A self-driving farm cart has a welded tub that holds its batteries. This part closes the bottom and ties the two sides together. 100 are needed a year.

Datum: the middle of the tub, on the floor's underside; x runs along the cart.
- The side sheets are 3 mm thick, 704 mm long and 264 mm apart inside. Each has three openings 30.5 mm long and 3 mm high at its lower edge, at x = -230, 0 and 230.
- A battery holder at each end needs four M5 threads, at x = ±205.5 and ±275.5, y = ±112. Each battery weighs 15 kg.
- Four wheel brackets bear on the underside at x = ±306 to ±345, y = ±107 to ±135. In a hard turn each pulls crosswise with up to 3 kN.
- Spray and wash water must not stay in the tub.

The floor works mainly as a tie between the wheel brackets, so one flat sheet does the job. I take 3 mm S235, laser cut, which welds easily to sides of the same thickness. The 3 kN pull over a 39 mm wide bracket foot gives 3,000/(39 x 3) = 26 MPa.

The sheet is 704 x 264 mm and fits between the sides. Three tabs on each long edge, 30 mm wide, reach out to 270 mm and end flush with the sides' outer faces. They locate the sheet for welding with 0.25 mm of play at each end.

Eight 6.4 mm holes take pressed-in M5 nuts, because 3 mm of sheet holds too little thread for a screw that is undone in service. Four 12 mm drain holes lie at x = ±120, y = ±112, near the sides and clear of the battery holders.

The model, in build123d:

```python
"""Tub floor."""

from functools import cache
from build123d import *

TUB_X, TUB_Y, TUB_T = 352, 135, 3
TAB_L = 30
FLOOR_TABS = (-230, 0, 230)
DRAIN_X, DRAIN_D = 120, 12
PAD_FITTED = 6.5
BATTERY_L = 165
BATTERY_X = TUB_X - PAD_FITTED - BATTERY_L / 2
CRADLE_SCREWS = (25, 95)
CRADLE_SCREW_Y = 112
CRADLE_X = BATTERY_X - BATTERY_L / 2
CLINCH = {3: (4.2, 6.3, 1.5), 4: (5.4, 7.9, 2), 5: (6.4, 8.7, 2), 6: (8.7, 11, 4)}  # hole, body, height
CUT = Mode.SUBTRACT
SIDES = (-1, 1)


def grid(x, y):
    """Four points, x and y to either side."""
    return [(a * x, b * y) for a in SIDES for b in SIDES]


CRADLE_HOLES = [p for x in CRADLE_SCREWS for p in grid(CRADLE_X + x, CRADLE_SCREW_Y)]


@cache
def make_tub_floor():
    with BuildPart() as floor:
        with BuildSketch():
            Rectangle(2 * TUB_X, 2 * (TUB_Y - TUB_T))
            with Locations(*[(x, 0) for x in FLOOR_TABS]):
                Rectangle(TAB_L, 2 * TUB_Y)
            with Locations(*CRADLE_HOLES):
                Circle(CLINCH[5][0] / 2, mode=CUT)
            with Locations(*grid(DRAIN_X, CRADLE_SCREW_Y)):
                Circle(DRAIN_D / 2, mode=CUT)
        extrude(amount=TUB_T)
    return floor.part


result = make_tub_floor()
```
